The lower half of the mower's watertight body carries everything that rolls, cuts or charges. Datum: ground under the rear axle's middle, X forward, Z up. Upper half: Z 150. Drive units: 65 square, spigot 50, screws at ±26, seated on Y ±135, centred on X 0, Z 105. Casters: 8 mm stems in 10 mm bushes at (318, ±112), wheels 99×48 trailing 25. Cutter: 74 across, travels 40 through the floor at X 183; 8 mm rods at (136, ±36) stand on Z 102; its boot takes eight screws at Z 97, radius 58. Lift frame: Z 112, screws (118, ±60), (138, ±60). Battery: 78×86×36, from below, X −55 to 23; its lead's plug, 14 square, stands ahead of it at X 29 to 43. Main board: Z 132, screws (−50, ±38), (40, ±38). Charging block: X 311–363, Y ±34, top Z 134, screws (335, ±27) from below with seats at Z 101.4; its M3 contact screws pass up through the wall at (320, ±9). Key switch: 19 mm, rear wall, Y −66, Z 95. Any wheel may take 200 N. Hosed, wet grass. 20,000 a year.

So many seats in one body, 20,000 times a year, call for one injection moulding. PP-GF30 is stiff and takes up hardly any water. The main wall is 3.5 mm.

The underside lies at Z 62 below the battery and steps up to 97 ahead, where the cutter needs the room. The battery has its own bay, open below. Its lead passes into the tub by a 21 mm hole, so the bay's mouth has a seat for a sealed hatch.

The caster wheels must turn freely outside the tub, so each stem stands in a ribbed outrigger. A cone carries its bore from Z 122 to 174. With 200 N at 25 mm of trail, each bush takes 200 × 25 / 43 = 116 N.

The top flange has 13 screw bosses and a groove of 3.6 × 2.2 for a seal cord. The tub's walls lean 2° for the pull along Z. Slides form the drive seats and the key switch's hole.

The part in CadQuery (millimetres):

```python
"""Lower chassis."""

import math
import cadquery as cq

DRAFT = 1
BOSS_BLEND = 1  # at the roots of bosses
SIDES = (1, -1)
PILOT = {2.9: 2.3, 3.5: 2.8, 4.2: 3.3}  # core holes for thread-forming screws, ISO 7049


def lean(height, angle=DRAFT):
    return abs(height) * math.tan(math.radians(angle))


def paired(spots):
    return [(s[0], side * s[1], *s[2:]) for s in spots for side in SIDES]


def round_pattern(radius, count, first=0):
    return [(radius * math.cos(a), radius * math.sin(a)) for a in (math.radians(first + 360 * k / count) for k in range(count))]


def peg(x, y, z0, z1, d, angle=DRAFT):
    """A round boss or core pin, d across at its free end z1 and wider at its root z0."""
    height = abs(z1 - z0)
    if angle:
        body = cq.Solid.makeCone(d / 2 + lean(height, angle), d / 2, height)
    else:
        body = cq.Solid.makeCylinder(d / 2, height)
    return body.moved(cq.Plane((x, y, z0), (1, 0, 0), (0, 0, z1 - z0)).location)


def blind(x, y, face, way, size, depth):
    """The core hole for a thread-forming screw, from its face inward (way: 1 up, -1 down)."""
    return peg(x, y, face - way, face + way * depth, PILOT[size] - lean(depth, 0.5), 0.5)


def set_out(points, z=0, grow=0):
    """The corners of an outline that is set out by grow: tip, radius, the way there and on, the way out, and the angle turned."""
    points = [(*p, 0)[:3] for p in points]
    if sum(a[0] * b[1] - a[1] * b[0] for a, b in zip(points, points[1:] + points[:1])) < 0:
        points.reverse()
    for a, b, c in zip(points[-1:] + points, points, points[1:] + points[:1]):
        come = cq.Vector(b[0] - a[0], b[1] - a[1], 0).normalized()
        go = cq.Vector(c[0] - b[0], c[1] - b[1], 0).normalized()
        turn = math.atan2(come.cross(go).z, come.dot(go))
        out = cq.Vector(come.y + go.y, -come.x - go.x, 0).normalized()
        yield cq.Vector(b[0], b[1], z) + out * (grow / math.cos(turn / 2)), max(b[2] + math.copysign(1, turn) * grow, 0.3) if b[2] else 0, come, go, out, turn


def outline(points, z=0, grow=0):
    """A closed outline through (x, y) or (x, y, corner radius), set out by grow."""
    corners = []
    for tip, r, come, go, out, turn in set_out(points, z, grow):
        run = r * abs(math.tan(turn / 2))
        corners.append((tip - come * run, tip - out * math.copysign(r / math.cos(turn / 2) - r, turn), tip + go * run) if r else (tip,))
    edges = []
    for here, there in zip(corners, corners[1:] + corners[:1]):
        if len(here) > 1:
            edges.append(cq.Edge.makeThreePointArc(*here))
        if (there[0] - here[-1]).Length > 1e-5:
            edges.append(cq.Edge.makeLine(here[-1], there[0]))
    return cq.Wire.assembleEdges(edges)


def rectangle(x0, x1, y0, y1, r=0):
    return [(x0, y0, r), (x1, y0, r), (x1, y1, r), (x0, y1, r)]


def symmetric(half):
    return [*half, *((p[0], -p[1], *p[2:]) for p in half[::-1] if p[1])]


def stack(points, *levels):
    """A body of one outline through levels of (height, how far it is set out there)."""
    return cq.Solid.makeLoft([outline(points, z, grow) for z, grow in levels], True)


def pad(points, z0, z1, angle=DRAFT, grow=0):
    """A drafted pad or pocket that has its outline at the free end z1 and is wider at its root z0."""
    if not angle:
        return cq.Solid.extrudeLinear(cq.Face.makeFromWires(outline(points, z0, grow)), cq.Vector(0, 0, z1 - z0))
    return stack(points, (z0, grow + lean(z1 - z0, angle)), (z1, grow))


def at_height(edges, z):
    return [e for e in edges if all(abs(e.positionAt(t).z - z) < 0.01 for t in (0, 0.5, 1))]


def creases(body, low=0, high=300):
    """The edges between two heights at which a body's faces meet at an angle."""
    found = []
    for edge in body.Edges():
        middle = edge.positionAt(0.5)
        if low < middle.z < high:
            first, *other = [face.normalAt(middle) for face in edge.ancestors(body, "Face").Faces()]
            if other and math.degrees(first.getAngle(other[0])) > 10:
                found.append(edge)
    return found


def rounded(body, z, radius):
    """A pad or pocket with the edge at this height rounded."""
    return body.fillet(radius, at_height(body.Edges(), z))


def together(shapes):
    """Several shapes for one union or cut."""
    return cq.Workplane().newObject(shapes)


def blended(body, shapes, radius, z=None):
    """The body with shapes added and the new edges where they meet rounded, all of them or those at one height."""
    joined = body.union(together(shapes))
    old = [edge for shape in (body.val(), *shapes) for edge in shape.Edges()]
    edges = cq.Compound.makeCompound(joined.val().Edges()).cut(*old).Edges()
    return joined.newObject(edges if z is None else at_height(edges, z)).fillet(radius)


def rib(a, b, z0, z1, width=1.6, angle=0.6):
    way = cq.Vector(b[0] - a[0], b[1] - a[1], 0)
    return pad(rectangle(0, way.Length, -width / 2, width / 2), z0, z1, angle).moved(cq.Plane((*a, 0), way, (0, 0, 1)).location)


def turned(profile, x=0, y=0):
    """A body of revolution about Z from (radius, height) or (radius, height, corner radius)."""
    face = cq.Face.makeFromWires(outline(profile)).moved(SIDE_VIEW.location)
    return cq.Solid.revolve(face, 360.0, cq.Vector(0, 0, 0), cq.Vector(0, 0, 1)).moved(cq.Location((x, y, 0)))


def both_sides(*shapes):
    return [*shapes, *(s.mirror("XZ") for s in shapes)]


SIDE_VIEW, FRONT_VIEW = cq.Plane.named("XZ"), cq.Plane.named("YZ")
AXLE_Z = 105
DISC_X, CUT_HIGH, CUT_LOW = 183, 60, 20
STEM = (318, 112)
WALL, SPLIT, TUB_Z, FLOOR_Z, RAMP = 3.5, 150, 62, 97, (62, 99)
PLAN = symmetric([(-76, 95, 14), (-36, 126, 10), (36, 126, 10), (98, 97, 24), (289, 97, 24), (343, 58, 12)])
WALL_BLEND = WALL / 2  # in the inside corners between the chassis' walls
TUB_DRAFT, TUB_BLEND, FLANGE, FLANGE_THICK = 2, 7, 7, 4.5
SEAL_AT = 2.5
SEAL_GROOVE = 3.6
SEAL_DEPTH = 2.2
LUGS = [(-86.5, 0, 1, 0), *((x, s * y, a, s * b) for x, y, a, b in ((-63, 118.5, 0.6, -0.8), (68, 122.5, -0.4, -0.9), (122, 107.5, 0, -1), (201, 107.5, 0, -1), (270, 107.5, 0, -1), (353.5, 50, -1, 0)) for s in SIDES)]  # x, y, way to the wall
LUG_D, LUG_FOOT, LUG_SPLAY = 9, 134, 10
WING, WING_FOOT = [(219, 87, 0), (272, 139, 8), (324, 137, 10), (344, 104, 10), (337, 50, 0), (280, 87, 0)], 126
WING_RIBS = [((262, 90), (262, 135)), ((284, 90), (284, STEM[1])), ((240, STEM[1]), STEM), (STEM, (326, 140)), (STEM, (347, 105)), (STEM, (301, 87))]
WING_SOCKET, WING_SOCKET_D, WING_HOLES, WING_PIN = (284, 124.5), 18, [(256.5, 116.5, 3.5), (303, 130.5, 6)], (327, 87)  # a ring with four windows for an accessory, drain holes, a locating pin
CONE_D, CONE_TOP_D, CONE_TOP, STEM_FOOT, SCALLOP_R, SCALLOP_TOP = 36, 20, 174, 122, 48, 117
DRIVE_SIDE, DRIVE_PAD, DRIVE_BORE, DRIVE_BOLTS, DRIVE_BLEND = 65, 135, 50, 26, 0.8
BAY = (-56, 46, -44, 44)
BAY_TOP = 111
HATCH = symmetric([(-66, 46, 10), (-55, 50, 2), (-53, 59.5, 4), (36, 59.5, 4), (38, 52, 2), (52, 47, 12), (53, 38, 2), (56, 36, 2)])
HATCH_SCREWS, HATCH_THICK, HATCH_GAP = paired([(-47, 54), (31, 54)]), 3, 0.5
HATCH_FOAM_SEAT = 1.9
BOARD_Z, BOARD_SCREWS, BAY_LEAD, BAY_LEAD_D = 132, paired([(-50, 38), (40, 38)]), (33, 0), 21  # the hole passes the battery lead's plug
SWITCH = (-66, 95)
SWITCH_HOLE = 19.5
WELL_D, BOOT_SCREW_R, BOOT_SCREW_COUNT = 86, 58, 8
ROD = (136, 36)
ROD_D = 8
ROD_FOOT = 102
CUP_TOP = 155
ARM_THICK = 3
STROKE = CUT_HIGH - CUT_LOW
ROD_BOSS_TOP = CUP_TOP - ARM_THICK - STROKE
TOWER_SCREWS = paired([(118, 60), (138, 60)])
CHARGER, CHARGER_TOP, CHARGER_FOOT, CHARGER_WALL = (311, 363, -34, 34), 134, 99, 2.4
CHARGER_SCREWS, CONTACT_SCREWS = paired([(335, 27)]), paired([(320, 9)])
TUNNEL = rectangle(CHARGER[0], 400, *CHARGER[2:], 3)
TUNNEL_BLEND = 1.2
LOOM_Y = 75
LOOM_CLIPS = paired([(165, LOOM_Y), (245, LOOM_Y)])
BOOT_PATTERN = round_pattern(BOOT_SCREW_R, BOOT_SCREW_COUNT, 180 / BOOT_SCREW_COUNT)
BOOT_SCREWS = [(DISC_X + x, y) for x, y in BOOT_PATTERN]


def drive_plane(side):
    """X forward and Z outward along the axle, from the mower's middle."""
    return cq.Plane((0, 0, AXLE_Z), (1, 0, 0), (0, side, 0))


def drive_bolts():
    return [(a * DRIVE_BOLTS, b * DRIVE_BOLTS) for a in SIDES for b in SIDES]


def tub(inset, top):
    """The lower chassis' outer body, or with an inset its room."""
    slope = (FLOOR_Z - TUB_Z) / (RAMP[1] - RAMP[0])
    shift = inset * math.tan(math.atan(slope) / 2)
    under = pad([(RAMP[0] - shift - 20, TUB_Z + inset - 20 * slope), (RAMP[1] - shift, FLOOR_Z + inset, 10), (400, FLOOR_Z + inset), (400, 30)], -150, 150, 0)

    def is_low(e):
        middle = e.positionAt(0.5)
        return max(e.positionAt(t).z for t in (0, 0.5, 1)) < FLOOR_Z + inset + 0.1 and not (abs(middle.y) < 1 and 0 < middle.x < 200)

    body = (
        cq.Workplane(obj=stack(PLAN, (TUB_Z + inset, -inset - lean(SPLIT - TUB_Z - inset, TUB_DRAFT)), (top, -inset + lean(top - SPLIT, TUB_DRAFT))))
        .cut(under.moved(SIDE_VIEW.location))
        .edges()
        .filter(is_low)
        .fillet(TUB_BLEND - inset)
        .cut(together([rounded(peg(*stem, 80, SCALLOP_TOP + inset, 2 * (SCALLOP_R + inset), 3), SCALLOP_TOP + inset, WALL_BLEND + inset) for stem in paired([STEM])]))
        .cut(together([rounded(pad(TUNNEL, 80, CHARGER_TOP + inset, grow=0.4 + inset), CHARGER_TOP + inset, TUNNEL_BLEND + inset)]))
    )
    if inset:
        body = body.newObject(creases(body.val(), FLOOR_Z, SPLIT)).fillet(WALL_BLEND)
    return body


def wing():
    """The left caster's outrigger: a ribbed tray, open below, with the cone that guides the stem."""
    room = (
        cq.Workplane(obj=rounded(pad(WING, WING_FOOT - 1, SPLIT - WALL, grow=-2.5), SPLIT - WALL, WALL_BLEND))
        .union(turned([(0, SPLIT - 5), (CONE_D / 2 - 2.6, SPLIT - 5), (CONE_D / 2 - 3.2, SPLIT + 8), (9.6, CONE_TOP - 4), (0, CONE_TOP - 4)], *STEM))
        .cut(together([rib(a, b, CONE_TOP, WING_FOOT + 2, 1.3, 0.55) for a, b in WING_RIBS]))
        .cut(together([peg(*WING_SOCKET, SPLIT, SPLIT - 10, WING_SOCKET_D).cut(peg(*WING_SOCKET, SPLIT - 11, SPLIT + 1, WING_SOCKET_D - 3.6))]))
    )
    tray = (
        cq.Workplane(obj=pad(WING, SPLIT, WING_FOOT))
        .union(turned([(0, SPLIT - 1), (CONE_D / 2, SPLIT - 1), (CONE_D / 2 - 0.5, SPLIT + 9, 3), (CONE_TOP_D / 2, CONE_TOP, 2), (0, CONE_TOP)], *STEM))
        .cut(room)
        .union(together([peg(*STEM, CONE_TOP - 3, STEM_FOOT, 14.5, 0.6), peg(*WING_PIN, SPLIT - 1, SPLIT + 14, 3.2, 4)]))
        .cut(together([peg(x, y, SPLIT + 1, SPLIT - WALL - 1, d) for x, y, d in WING_HOLES]))
        .cut(together([pad(rectangle(3.2, 6.2, -1.6, 1.6, 0.4), SPLIT + 1, SPLIT - WALL - 1).moved(cq.Location((*WING_SOCKET, 0), (0, 0, 1), 90.0 * k)) for k in range(4)]))
        .cut(stack(PLAN, (100, -2), (SPLIT + 1, -2)))
    )
    return tray.val()


def lug_plane(x, y, a, b):
    """From a flange screw, X toward the wall."""
    return cq.Plane((x, y, 0), (a, b, 0), (0, 0, 1))


def lug_web(lug, z0, z1):
    """The flange swells out to each screw."""
    return pad([(-1.8, -3.4), (-1.8, 3.4), (7, LUG_SPLAY + 4), (7, -LUG_SPLAY - 4)], z0, z1).moved(lug_plane(*lug).location)


def lug_gussets(lug):
    return [rib((1, side * 1.8), (13, side * LUG_SPLAY), SPLIT - 1, LUG_FOOT + 1, 1.6).moved(lug_plane(*lug).location) for side in SIDES]


def stem_bore():
    return turned([(0, STEM_FOOT - 1), (5, STEM_FOOT - 1), (5, STEM_FOOT + 9.5), (4.7, STEM_FOOT + 9.5), (4.4, SPLIT), (4.6, CONE_TOP - 9.5), (5, CONE_TOP - 9.5), (5, CONE_TOP + 1), (0, CONE_TOP + 1)], *STEM)


def drive_pad():
    """The seat of a drive housing, along the axle."""
    half = DRIVE_SIDE / 2
    seat = (
        cq.Workplane(obj=pad(rectangle(-half, half, -half, half, 10.5), 122.5, DRIVE_PAD))
        .cut(pad(rectangle(-half, half, -half, half, 10.5), DRIVE_PAD + 1, 122, grow=-2.4))
        .union(together([peg(x, y, 122.5, DRIVE_PAD, 8.4) for x, y in drive_bolts()] + [peg(0, 0, 122.5, DRIVE_PAD, DRIVE_BORE + 5)]))
    )
    return seat.val()


def drive_holes():
    return [turned([(0, 115), (DRIVE_BORE / 2 - 0.2, 115), (DRIVE_BORE / 2, DRIVE_PAD - 1), (DRIVE_BORE / 2 + 0.8, DRIVE_PAD + 0.5), (0, DRIVE_PAD + 0.5)]), *(blind(x, y, DRIVE_PAD, -1, 4.2, 11.5) for x, y in drive_bolts())]


def make_lower_chassis():
    seat = TUB_Z + HATCH_THICK
    floor = FLOOR_Z + WALL
    chassis = blended(tub(0, SPLIT), [stack(PLAN, (SPLIT - FLANGE_THICK, FLANGE - 0.1), (SPLIT, FLANGE))], WALL_BLEND, SPLIT - FLANGE_THICK)
    chassis = (
        chassis.union(together([peg(x, y, SPLIT, LUG_FOOT, LUG_D) for x, y, _, _ in LUGS]))
        .union(together([s for lug in LUGS if not WING[0][0] < lug[0] < STEM[0] for s in (lug_web(lug, SPLIT, SPLIT - FLANGE_THICK), *lug_gussets(lug))]))
        .union(together(both_sides(wing())))
    )
    chassis = blended(chassis, [drive_pad().moved(drive_plane(side).location) for side in SIDES], DRIVE_BLEND)
    chassis = (
        chassis.union(together([rounded(peg(x, y, CHARGER_TOP + 1, CHARGER_FOOT + CHARGER_WALL, 7, 0.6), CHARGER_FOOT + CHARGER_WALL, CHEEK_BLEND / 2) for x, y in CHARGER_SCREWS]))
        .cut(tub(WALL, SPLIT + 1))
        # battery bay and the hatch's seat
        .union(together([pad(HATCH, TUB_Z + 1, seat + 2.6, grow=3), pad(rectangle(*BAY, 6), seat, seat + HATCH_FOAM_SEAT + 2.6, grow=8)]))
    )
    chassis = blended(chassis, [pad(rectangle(*BAY, 6), seat, BAY_TOP, grow=WALL - lean(BAY_TOP - seat))], WALL_BLEND)
    chassis = (
        chassis.union(together([peg(x, y, seat, seat + 15, 8) for x, y in HATCH_SCREWS] + [peg(x, y, BAY_TOP - 1, BOARD_Z, 6.5) for x, y in BOARD_SCREWS]))
        .cut(together([pad(HATCH, TUB_Z - 1, seat, grow=HATCH_GAP), pad(rectangle(*BAY, 6), TUB_Z, seat + HATCH_FOAM_SEAT, grow=5.5)]))
        .cut(together([rounded(pad(rectangle(*BAY, 6), seat, BAY_TOP - WALL, grow=-lean(BAY_TOP - seat)), BAY_TOP - WALL, WALL_BLEND)]))
    )
    # cutter well, lift and looms
    chassis = blended(chassis, [peg(DISC_X, 0, floor - 1, floor + 8, WELL_D + 5)] + [peg(x, y, floor - 1, ROD_BOSS_TOP, ROD_D + 5) for x, y in paired([ROD])], WALL_BLEND)
    chassis = blended(chassis, [peg(x, y, floor - 1, ROD_BOSS_TOP, 7.5) for x, y in TOWER_SCREWS] + [peg(x, y, floor - 1, floor + 8, 7) for x, y in BOOT_SCREWS], BOSS_BLEND)
    return (
        chassis.union(together([rib((x - 5, y + d), (x + 5, y + d), floor - 1, floor + 16, 1.8) for x, y in LOOM_CLIPS for d in (-5, 5)]))
        .union(together([rib(a, b, floor - 1, floor + 6) for a, b in (((244, 22), (300, 22)), ((244, -22), (300, -22)), ((270, -52), (270, 52)))]))
        .cut(together([peg(DISC_X, 0, FLOOR_Z - 1, floor + 9, WELL_D), peg(*BAY_LEAD, BAY_TOP + 1, BAY_TOP - 4, BAY_LEAD_D), *both_sides(stem_bore())]))
        .cut(peg(*SWITCH, PLAN[0][0], PLAN[0][0] + 7, SWITCH_HOLE).moved(FRONT_VIEW.location))
        .cut(together([peg(x, y, ROD_BOSS_TOP + 1, ROD_FOOT, ROD_D - 0.08, 0) for x, y in paired([ROD])] + [peg(x, y, CHARGER_TOP + WALL + 1, CHARGER_TOP - 1, CONTACT_HOLE, 0) for x, y in CONTACT_SCREWS]))
        .cut(together([blind(x, y, SPLIT, -1, 4.2, 14) for x, y, _, _ in LUGS] + [blind(x, y, seat, 1, 4.2, 12.5) for x, y in HATCH_SCREWS] + [blind(x, y, BOARD_Z, -1, 2.9, 20) for x, y in BOARD_SCREWS]))
        .cut(together([blind(x, y, ROD_BOSS_TOP, -1, 3.5, 12) for x, y in TOWER_SCREWS] + [blind(x, y, FLOOR_Z, 1, 3.5, 9) for x, y in BOOT_SCREWS]))
        .cut(together([hole for x, y in CHARGER_SCREWS for hole in (blind(x, y, CHARGER_FOOT + CHARGER_WALL, 1, 3.5, 14), peg(x, y, CHARGER_TOP + WALL + 1, CHARGER_FOOT + 19, 3.6, 0.8))]))
        .cut(together([hole.moved(drive_plane(side).location) for side in SIDES for hole in drive_holes()]))
        .cut(band(PLAN, SEAL_AT, SEAL_GROOVE, SPLIT - SEAL_DEPTH, SPLIT + 1))
    )


def band(points, middle, width, z0, z1):
    """A flat ring that follows an outline."""
    face = cq.Face.makeFromWires(outline(points, z0, middle + width / 2), [outline(points, z0, middle - width / 2)])
    return cq.Solid.extrudeLinear(face, cq.Vector(0, 0, z1 - z0))


CHEEK_BLEND = 1  # the radius round the floors inside the charging block, on which two bosses stand; their ends are rounded by half of it
CONTACT_HOLE = 3.2

result = make_lower_chassis()
```
